- Job: rear half of a toy robot's right leg, which swings and lifts the toy on heel wheels.
- Datum: y = 0 is the joint with the front half, y to the back; points are (x, z).
- Hinge: 2 mm pin along y at (−25, 52), in a housing of radius 15 with a slot 6.8 deep on this side.
- Drive: a 4.8 pin at (−11.75, 46), moving 1.2 down and 11 up.
- Front half: screw bosses 4.6 across end at y = 2, at (−47.3, 47.5), (−60, 30.5), (−81.5, 35). The last two pass through the wheel carrier's web, y −1 to 1.
- Wheel: 25 across, y 10 to 22, axis (−72.7, 15.8).
- A cap with a 3.94 peg sits at (−70.2, 20.8), on a flat at y = 24.5.
- Loads: 2 N on the wheels; a 70 N pull fore or aft at the toe, 87 from the hinge, shared by both halves.
- 200,000 a year.

The pull at the toe sizes the neck. This half takes 35 N at 71 mm from the housing. A neck 10 × 6.5 mm, cored by a channel 2.6 wide and 4.5 deep, has a section modulus of 56 mm³, so the stress is 44 MPa. ABS yields at about that, so there is no margin and it needs a test. Two 1 mm ribs lead the neck into the 1.3 mm shell.

At hinge and fork the tongue is only 3 mm thick, with a 2.2 mm bore for the hinge and a 5.1 mm fork slot for the drive pin. Tongue and shell are one moulding, drawn straight back.

The wheel runs in an arch of 13.5 mm radius, 1 mm clear of its tread and 0.5 of its end. Three wells sink the screw heads. The two at the heel end at y = 1, so their screws clamp the carrier's web as they close the leg. A 4 mm hole in the boot's flat takes the cap's peg.

CAD program (build123d, mm):

```python
"""Right leg rear. Sized as the left leg, with x positive, and mirrored to the brief's negative x in the last line."""

import math
from bisect import bisect
from functools import cache
from itertools import accumulate
from build123d import *

FRONT, REAR = -1, 1
WALL, LIMB_WALL = 1.5, 1.3
DRAFT, CORE_DRAFT = 1, 0.7  # of walls; of bosses, ribs and bores
SCREW_D, PILOT_D, BOSS_D, WELL_D, WELL_BORE = 2.3, 1.9, 4.6, 7.4, 5  # tapping screws, their bosses and the wells that sink them
MEET, NOSE = 2, 1  # the y at which a boss meets its well, and how far the well grips it
PIN_D = 2
HIP = (25, 52)
HIP_BALL = (15, 21, 3)
LIMB_GAP = 0.6
LEG = (*HIP, -19)
TONGUE = 3
HIP_NECK = 6.5
TONGUE_W, FORK_W, SHIELD, CHANNEL, ROOT_RIB = 10, (9.2, 11), 65, 2.6, 3.1  # widths, the fork's at waist and prongs; half the angle of the finger shield; the neck's core; the ribs' place beside it
THIGH = LEG, [(9, -8, 15, 11, 2.3), (12.5, -12, 18.5, 15.5, 2.3), (17, -15.7, 21, 18.5, 2.3), (22, -17.5, 22.3, 20, 2.3), (25, -17.3, 22, 20, 2.3), (26.8, -16.2, 21, 19, 2.3), (27.5, -14.5, 19, 17.3, 2.3)]
THIGH_COLLAR = (18.2, 0.5)  # radius about the hip, and height
KNEE = LEG, [(21, -13, 18.5, 15.5, 2.3), (29, -13.8, 20.3, 16.6, 2.3), (37, -14, 21, 16.8, 2.3)]
BOOT = LEG, [(30, -14.5, 22, 17.5, 2.5), (30.7, -16.2, 24.3, 19.5, 2.5), (33, -18.3, 26, 21.3, 2.6), (38, -21.8, 26.5, 23.3, 2.8), (46, -25.5, 26.3, 25, 3), (53, -26.5, 25.3, 25.6, 3),
             (58.5, -25, 23.4, 25.3, 2.9), (62, -21.5, 20.6, 23.5, 2.8), (64, -17, 16, 19.5, 2.7)]
SOLE = (112, 52, 231)  # along from the toe to the heel; negative across is up
FOOT = SOLE, [(-1, -5, 3, 3, 2.2), (0.5, -10.5, 8.5, 7.5, 2.2), (3.5, -15, 13, 11.5, 2.2), (9, -19.5, 17.5, 15.5, 2.2), (16, -23, 21, 19, 2.2), (28, -23, 21, 22.2, 2.3), (37, -19.5, 17.5, 23.8, 2.6), (43, -17, 15, 24.2, 2.8)]
WELT = SOLE, [(-2, -3.2, 3.2, 3.5, 3), (-0.5, -4, 4, 8.5, 4), (2.5, -4.2, 4.2, 12.7, 5), (8.5, -4.2, 4.2, 16.8, 5), (16, -4.2, 4.2, 20.4, 5), (28, -4.2, 4.2, 23.5, 5), (44, -4.2, 4.2, 25.5, 5)]
ANKLE, HEEL_R, BOOT_FACE = (70.2, 20.8), 12.6, 24.5
AXLE = (72.7, 15.8)
WHEEL_W = 12
WHEEL_Y = 10
ARCH_R = 13.5
WEB = 2
THIGH_SCREW, CARRIER_SCREWS = (47.3, 47.5), [(60, 30.5), (81.5, 35)]
CLOCK_PEG = (7.3, 10)  # from the ankle; a peg hole that only the front half has
PEG_D = 4
PEG_L = LIMB_WALL
SEAM = 0.5
YOKE_PIN = 4.8
HIP_PIN = (11.75, 46)


def tan(degrees):
    return math.tan(math.radians(degrees))


def at(frame, along, across):
    """The point (x, z) in a frame (x, z, angle)."""
    x, z, angle = frame
    c, s = math.cos(math.radians(angle)), math.sin(math.radians(angle))
    return x + along * c - across * s, z + along * s + across * c


def xz(point, y=0):
    return Vector(point[0], y, point[1])


def cross_section(frame, row, tilt):
    """Half a superellipse across the frame. It starts 1 behind the parting and leans in, for draft."""
    along, low, high, depth, n = row
    mid, half, lean = (low + high) / 2, (high - low) / 2, depth * tan(1.5 * DRAFT)
    fine = []
    for k in range(401):
        c, rise = math.cos(k * math.pi / 400), math.sin(k * math.pi / 400) ** (2 / n) if 0 < k < 400 else 0
        y = 1 - (depth + 1) * rise
        fine.append(xz(at(frame, along - tilt * y, mid + (half - lean * rise) * math.copysign(abs(c) ** (2 / n), c)), y))
    run = [0, *accumulate((b - a).length for a, b in zip(fine, fine[1:]))]
    spots = [(bisect(run, s := run[-1] * k / 12) - 1, s) for k in range(1, 12)]
    points = [fine[0], *(fine[i] + (fine[i + 1] - fine[i]) * ((s - run[i]) / (run[i + 1] - run[i])) for i, s in spots), fine[-1]]
    ways = [way.normalized() * (run[-1] / 12) for way in (fine[1] - fine[0], fine[-1] - fine[-2])]
    return Wire([Edge.make_spline(points, ways, parameters=list(range(13)), scale=False), Edge.make_line(fine[-1], fine[0])])


def shrunk(rows, inset):
    """The rows of the surface that lies inset further in."""
    out = []
    for k, row in enumerate(rows):
        normals = []
        for i, sign in ((1, -1), (2, 1), (3, 1)):
            chords = [Vector(b[0] - a[0], sign * (b[i] - a[i])).normalized() for a, b in zip(rows[max(k - 1, 0):k + 1], rows[max(k, 1):k + 2])]
            way = sum(chords, Vector()).normalized()
            normals.append((-way.Y, way.X, sign))
        shift = inset if k == 0 else -inset if k == len(rows) - 1 else -inset * sum(n[0] for n in normals) / 3
        out.append((row[0] + shift, *(row[i + 1] - sign * (inset + a * shift) / b for i, (a, b, sign) in enumerate(normals)), row[4]))
    return [out[0], *(r for r in out[1:-1] if out[0][0] + 0.3 < r[0] < out[-1][0] - 0.3), out[-1]]


def even(rows):
    """Rows at even steps, on curves that pass through the given ones and never overshoot them."""
    steps = [math.hypot(b[0] - a[0], max(abs(v - u) for u, v in zip(a[1:4], b[1:4]))) for a, b in zip(rows, rows[1:])]
    rates = [[(v - u) / h for u, v in zip(a, b)] for a, b, h in zip(rows, rows[1:], steps)]
    slopes = [rates[0], *([2 * p * q / (p + q) if p * q > 0 else 0 for p, q in zip(a, b)] for a, b in zip(rates, rates[1:])), rates[-1]]
    out, count = [], 2 * len(rows)
    for i in range(count):
        s, k = i * sum(steps) / (count - 1), 0
        while k < len(steps) - 1 and s > steps[k]:
            s, k = s - steps[k], k + 1
        t, h = s / steps[k], steps[k]
        out.append([(1 + 2 * t) * (1 - t) ** 2 * a + t * (1 - t) ** 2 * h * p + t * t * (3 - 2 * t) * b + t * t * (t - 1) * h * q for a, b, p, q in zip(rows[k], rows[k + 1], slopes[k], slopes[k + 1])])
    return out


def slab(y0, y1):
    return Solid.make_box(600, abs(y1 - y0), 600, Plane((-300, min(y0, y1), -200)))


def sculpt(shape, inset=0):
    """The front half of a smooth body through its rows."""
    frame, rows = shape
    rows = even(shrunk(rows, inset))
    loft = Solid.make_loft([cross_section(frame, row, tan(DRAFT) * (1 - 2 * k / (len(rows) - 1))) for k, row in enumerate(rows)])
    return loft.cut(slab(0, 5))


def rod(centre, d, y0, y1, draft=0):
    """A round along y, d across at y0, that widens toward y1 by draft degrees."""
    plane, length = Plane(xz(centre, y0), x_dir=(0, 0, 1), z_dir=(0, y1 - y0, 0)), abs(y1 - y0)
    return Solid.make_cone(d / 2, d / 2 + length * tan(draft), length, plane) if draft else Solid.make_cylinder(d / 2, length, plane)


def contour(points, y, grow, curve):
    """A closed line through points, moved out by grow. curve: True for one smooth curve, or how many of the first points lie on one."""
    ring = [Vector(*p) for p in points]
    sense = math.copysign(1, sum(a.cross(b).Z for a, b in zip(ring, ring[1:] + ring[:1])))
    moved = []
    for a, b, c in zip(ring[-1:] + ring, ring, ring[1:] + ring[:1]):
        before, after = ((q - p).normalized().cross(Vector(0, 0, sense)) for p, q in ((a, b), (b, c)))
        p = b + (before + after) * (grow / (1 + before.dot(after)))
        moved.append(Vector(p.X, y, p.Y))
    knots = [0, *accumulate((b - a).length for a, b in zip(ring, ring[1:] + ring[:1]))]
    if curve is True:
        return Wire([Edge.make_spline(moved, periodic=True, parameters=knots)])
    if curve:
        return Wire([Edge.make_spline(moved[:curve], parameters=knots[:curve]), *(Edge.make_line(a, b) for a, b in zip(moved[curve - 1:], moved[curve:] + moved[:1]))])
    return Wire.make_polygon(moved)


def prism(points, y0, y1, draft=-DRAFT, grow=0, curve=0):
    """An outline drawn along y from y0 to y1; it widens on the way by draft degrees."""
    return Solid.make_loft([contour(points, y0, grow, curve), contour(points, y1, grow + abs(y1 - y0) * tan(draft), curve)], ruled=True)


def oblong(x0, x1, z0, z1):
    return [(x0, z0), (x1, z0), (x1, z1), (x0, z1)]


def around(point, wide, high):
    return oblong(point[0] - wide / 2, point[0] + wide / 2, point[1] - high / 2, point[1] + high / 2)


def sided(shape, side):
    return shape if side == FRONT else shape.mirror(Plane.XZ)


def depth_at(skin, point, spread=0):
    """How far from the parting a skin lies over a point: the least within spread."""
    spots = [(point[0] + spread * dx, point[1] + spread * dz) for dx, dz in (((1, 0), (-1, 0), (0, 1), (0, -1)) if spread else ((0, 0),))]
    return min(max(-p.Y for p, _ in skin.find_intersection_points(Axis(xz(spot), (0, -1, 0)))) for spot in spots)


def groove(skin, rays, deep, high=0.4, ruled=False):
    """A V groove through the places where rays leave a skin; it is open to high above it."""
    hits = [min(skin.find_intersection_points(ray), key=lambda hit: hit[0].Y) for ray in rays]
    ways = [(b[0] - a[0]).normalized() for a, b in zip(hits, hits[1:])]
    sections = []
    for (point, normal), before, after in zip(hits, ways[:1] + ways, ways + ways[-1:]):
        across = (before + after).cross(normal) * ((deep + high) / (1 + before.dot(after)))
        sections.append(Wire.make_polygon([point - normal * deep, point + normal * high + across, point + normal * high - across]))
    return Solid.make_loft(sections, ruled)


def forward(points):
    return [Axis(xz(p), (0, -1, 0)) for p in points]


def boss(point, tip, side, d=BOSS_D):
    """A boss that stands on the wall of that side and ends at y = tip."""
    return rod(point, d, tip, side * 45, CORE_DRAFT)


def screw_hole(point, mouth, floor):
    """The pilot hole of a tapping screw, with its lead-in."""
    way = math.copysign(1, floor - mouth)
    return rod(point, PILOT_D, mouth + way * 0.3, floor, -CORE_DRAFT).fuse(rod(point, PILOT_D, mouth + way * 0.3, mouth - way * 0.1, 40))


def pilot(skin, point, tip, side, wall=WALL):
    """A boss is cored down toward the wall."""
    return screw_hole(point, tip, side * min(depth_at(skin(wall), point, PILOT_D / 2) + 0.3, side * tip + 18))


def well(point):
    return boss(point, MEET - NOSE, REAR, WELL_D)


def well_bore(point):
    """The room for a screw's head, its shank, and the tip of the boss that it goes into."""
    return rod(point, WELL_BORE, MEET + WALL, 45, CORE_DRAFT).fuse(rod(point, SCREW_D + 0.2, MEET - 0.5, MEET + WALL + 0.5), rod(point, BOSS_D + 0.12, MEET, -1, 5))


def hollowed(outer, room, inside, side):
    """A half shell with bosses and ribs; those that reach past the parting stand free there."""
    beyond = slab(0, -side * 30)
    proud = [s & beyond for s in inside if s.bounding_box().min.Y < -0.01 and s.bounding_box().max.Y > 0.01]
    shell = outer.cut(room.cut(*inside))
    return shell.fuse(*proud) if proud else shell


def fork_frame(pivot, pin):
    return *pivot, math.degrees(math.atan2(pin[1] - pivot[1], pin[0] - pivot[0]))


def tongue(frame, ball_size, neck, pin):
    """The front half of the lever on a limb: its hub turns on the hinge pin, its fork takes the yoke's pin, and its shield shuts the slot against fingers."""
    pivot, fork = frame[:2], fork_frame(frame[:2], pin)
    nearest, tip = pivot[0] - pin[0], math.dist(pivot, pin) + 2.4
    length, shield = ball_size[0] + LIMB_GAP + 1, 2 * (ball_size[0] - WALL - 0.5)
    flank = [(0, FORK_W[0] / 2), (nearest - 4.2, FORK_W[0] / 2), (nearest - 2.5, FORK_W[1] / 2), (tip, FORK_W[1] / 2)]
    sector = prism([pivot, at(frame, length, -length * tan(SHIELD)), at(frame, length, length * tan(SHIELD))], 0, -neck)
    with BuildPart() as lever:
        with BuildSketch(Plane.XZ):
            Polygon(*(at(fork, along, -across) for along, across in flank), *(at(fork, *p) for p in flank[::-1]), align=None)
            with Locations(pivot):
                Circle(TONGUE_W / 2 + 0.2)
                Rectangle(length, TONGUE_W, frame[2], align=(Align.MIN, Align.CENTER))
                Circle(PIN_D / 2 + 0.1, mode=Mode.SUBTRACT)
            with Locations(at(fork, nearest + 4.6, 0)):
                SlotCenterToCenter(10, YOKE_PIN + 0.3, fork[2], mode=Mode.SUBTRACT)
        extrude(amount=TONGUE)
        add(prism([at(frame, *p) for p in oblong(3.4, length, -TONGUE_W / 2, TONGUE_W / 2)], -TONGUE, -neck, -2))
        add(rod(pivot, shield, 0, 1 - neck, -2.5).cut(rod(pivot, shield - 2.6, 0, -neck, CORE_DRAFT)) & sector)
        split(bisect_by=Plane.YZ.offset(lever.part.bounding_box().min.X + 0.55))  # a land for the gate
    return lever.part


@cache
def leg_skin(inset=0):
    root = inset * WALL / LIMB_WALL
    with BuildPart() as skin:
        add(sculpt(FOOT, inset))
        if not inset:
            add(sculpt(WELT))
        add(prism([at(SOLE, *p) for p in oblong(-10, 60, 0, 30)], 0, -30, DRAFT, inset), mode=Mode.SUBTRACT)
        add(sculpt(BOOT, inset))
        add(sculpt(KNEE, inset))
        add(sculpt(THIGH, inset))
        if not inset:
            collar = rod(HIP, 2 * THIGH_COLLAR[0], 1, -30, -DRAFT) & prism([at(LEG, *p) for p in oblong(0, 20, -9.5, 20)], 1, -30)  # it ends where the thigh closes on the pelvis
            add(sculpt(THIGH, -THIGH_COLLAR[1]) & collar)
            add(groove(sculpt(THIGH), forward([at((*HIP, LEG[2] + turn), THIGH_COLLAR[0] + 0.1, 0) for turn in range(-35, 50, 5)]), SEAM / 2, 0.9), mode=Mode.SUBTRACT)
        add(rod(ANKLE, 2 * (HEEL_R - inset), -BOOT_FACE - 2, 0, DRAFT))
        add([slab(inset - BOOT_FACE, -40), rod(HIP, 2 * (HIP_BALL[0] + LIMB_GAP + root), 1, -30, DRAFT)], mode=Mode.SUBTRACT)
    return skin.part


def cap_socket(centre, face, side):
    return rod(centre, PEG_D, side * (face + 1), side * (face - PEG_L - 1))


def shoulder_rib(point, web=WEB):
    """A cross rib on a front boss, against which a web is clamped."""
    return prism(around(point, WELL_D, 1.1), MEET - NOSE - web, -40, CORE_DRAFT)


def root_ribs(frame, start, end, side):
    """Two ribs carry the tongue's neck on into the limb"""
    return [prism([at(frame, *p) for p in oblong(start, end, s * ROOT_RIB - 0.5, s * ROOT_RIB + 0.5)], side * 1.3, side * 25, CORE_DRAFT) for s in (1, -1)]


def channel(frame, end, neck, side, grow=0):
    """Cores a tongue's neck out."""
    return prism([at(frame, *p) for p in oblong(6, end, -CHANNEL / 2, CHANNEL / 2)], -side, side * (neck - 2 + grow), -CORE_DRAFT, grow)


def wheel_arch(side, grow=0):
    floor = side * (WHEEL_Y + WHEEL_W + 0.5 + grow)
    return rod(AXLE, 2 * (ARCH_R + grow), floor, -side, DRAFT).fuse(prism(oblong(AXLE[0] - ARCH_R - 4, AXLE[0], 5, AXLE[1] + 1.3), floor, -side, DRAFT, grow))


def leg_notches(side, grow=0):
    return [wheel_arch(side, grow), channel(LEG, HIP_BALL[0] + LIMB_GAP, HIP_NECK, side, grow)]


def leg(side):
    screws = [THIGH_SCREW, *CARRIER_SCREWS]
    inside = [*(boss(p, MEET, FRONT) for p in screws), *map(shoulder_rib, CARRIER_SCREWS)] if side == FRONT else [*map(well, screws)]
    with BuildPart() as half:
        add(hollowed(sided(leg_skin(), side), sided(leg_skin(LIMB_WALL), side), [*inside, *root_ribs(LEG, HIP_BALL[0], 22.5, side)], side))
        add(sided(tongue(LEG, HIP_BALL, HIP_NECK, HIP_PIN), side))
        add([*leg_notches(side), cap_socket(ANKLE, BOOT_FACE, side)], mode=Mode.SUBTRACT)
        if side == FRONT:
            clock = (ANKLE[0] + CLOCK_PEG[0], ANKLE[1] + CLOCK_PEG[1])
            add([*(pilot(leg_skin, p, MEET, FRONT, LIMB_WALL) for p in screws), rod(clock, 1.6, -BOOT_FACE - 1, WALL + 0.5 - BOOT_FACE)], mode=Mode.SUBTRACT)
        else:
            add([*map(well_bore, screws)], mode=Mode.SUBTRACT)
    return half.part


@cache
def make_left_leg_rear():
    return leg(REAR)


result = mirror(make_left_leg_rear(), Plane.YZ)
```
